Caretakers change the robot's filter through an opening in the back of its tower. Design the door: off and on by hand, no tools, no hinge to break. It must also let in a quarter of the fan's air, about 20 l/s, to a filter that stands between 451 and 647 mm above the floor.

Positions are from the floor and the tower's upright axis.
- Opening: 246.8 wide, 248.8 high, corners of radius 8.4, centred 550 high.
- The tower's skin there is flat to 90 mm each side, 135 behind the axis, then bends forward on radius 90.
- Two zinc-plated steel faces lie 124 behind the axis, 210 wide, from 412 to 444 and from 651 to 673 high.
- A hand lever in the middle, up to 514 high, reaches 130.5 behind the axis.
- A door switch, 64 from the middle and 664 high, closes when pressed in to 132.

White, to match the tower. 1,000 a year.

Steel already stands behind the opening, so magnets can hold the door and nothing has to hinge or latch. Four discs of 10 × 3 sit at the corners, 82 mm each side, at heights of 434 and 664. Each lies on the step of a hollow boss that ends at the steel. It is glued in, because the steel pulls it away from the step.

The door is moulded in PC-ABS and follows the tower's skin, with 0.4 mm of gap all round. A 3 mm wall puts its inner face at 132. That presses the switch and clears the lever by 1.5 mm.

Air comes through 17 columns of 16 holes, from 5 mm at the bottom to 2 mm at the top. Together they open 32 cm², so even without the finger slot 20 l/s passes at about 6 m/s. All of them lie on the flat part, so straight pins form them and the mould needs no slides.

A slot of 70 × 18 near the top takes the fingers. It lies above the holes and just below the upper magnets, so a pull there frees these first.

The model, in CadQuery:

```python
"""Filter door, drawn at the front (-y) of the tower's upright axis, with heights from the floor. Turned half round about that axis, it stands at the back."""

import math
import cadquery as cq

SIDES = (1, -1)
WALL = 3
DRAFT = 1
SHEET = 2  # thickness of the steel behind the door
WAIST_X, WAIST_Y, WAIST_R = 90, 45, 90  # centre and radius of the waist's corners
FACE_Y = WAIST_Y + WAIST_R
INTAKE_PITCH = 9.5
INTAKE_ROWS = 16
INTAKE_Z = 439
INTAKE_D = (5, 2)  # the holes fade upward
DOOR_W = 246
DOOR_Z0 = 426
DOOR_Z1 = 674
DOOR_R = 8
DOOR_COLUMNS, GRIP_Z, GRIP_SIZE = 8, 630, (70, 18)
MAGNET_D, MAGNET_H, MAGNET_X, MAGNET_Z = 10, 3, 82, (434, 664)
DECK_Y = 120


def tan(angle):
    return math.tan(math.radians(angle))


def cone(diameter, start, way, length, draft=DRAFT):
    """A drafted boss or pin that has this diameter at its start, and grows along its way."""
    return cq.Solid.makeCone(diameter / 2, diameter / 2 + length * tan(draft), length, cq.Vector(*start), cq.Vector(*way))


def forward(x, y, z):
    """A workplane that looks toward the front, with its y upward."""
    return cq.Workplane("XZ", origin=(x, y, z))


def intake_pins(row):
    """One row of the intake holes, as pins through the front."""
    diameter = round(2 * (INTAKE_D[0] + (INTAKE_D[1] - INTAKE_D[0]) * (row / (INTAKE_ROWS - 1)) ** 1.5)) / 2
    places = [
        (column * INTAKE_PITCH * math.sqrt(3) / 2, INTAKE_Z + (row + 0.5 * (column % 2 == 0)) * INTAKE_PITCH)
        for column in range(-DOOR_COLUMNS, DOOR_COLUMNS + 1)
    ]
    return forward(0, -FACE_Y, 0).pushPoints(places).circle(diameter / 2).extrude(2 * WALL, both=True)


def door_prism():
    return (
        forward(0, 20 - FACE_Y, (DOOR_Z0 + DOOR_Z1) / 2)
        .rect(DOOR_W, DOOR_Z1 - DOOR_Z0)
        .extrude(30)
        .edges("|Y")
        .fillet(DOOR_R)
    )


DOOR_MAGNETS = [(s * MAGNET_X, z) for z in MAGNET_Z for s in SIDES]
STRIKE_Y = DECK_Y + 2 * SHEET


def door_layer(inset):
    """The front of the tower's waist, with its round corners."""
    return (
        cq.Workplane("XY", origin=(0, inset - FACE_Y, DOOR_Z0 - 10))
        .box(2 * (WAIST_X + WAIST_R - inset), FACE_Y - inset, DOOR_Z1 - DOOR_Z0 + 20, centered=(True, False, False))
        .edges("|Z and <Y")
        .fillet(WAIST_R - inset)
    )


door = door_layer(0).intersect(door_prism()).cut(door_layer(WALL))
door = door.cut(forward(0, -FACE_Y, GRIP_Z).slot2D(*GRIP_SIZE).extrude(2 * WALL, both=True))

for x, z in DOOR_MAGNETS:  # each magnet lies on the step of a hollow boss
    start = (x, -STRIKE_Y, z)
    door = (
        door.union(cq.Workplane(obj=cone(MAGNET_D + 3.2, start, (0, -1, 0), FACE_Y - STRIKE_Y - WALL / 2)))
        .cut(forward(*start).circle((MAGNET_D + 0.1) / 2).extrude(MAGNET_H))
        .cut(cq.Workplane(obj=cone(MAGNET_D - 1.6, start, (0, -1, 0), FACE_Y - STRIKE_Y - WALL, -DRAFT)))
    )

for row in range(INTAKE_ROWS):
    door = door.cut(intake_pins(row))

result = door
```
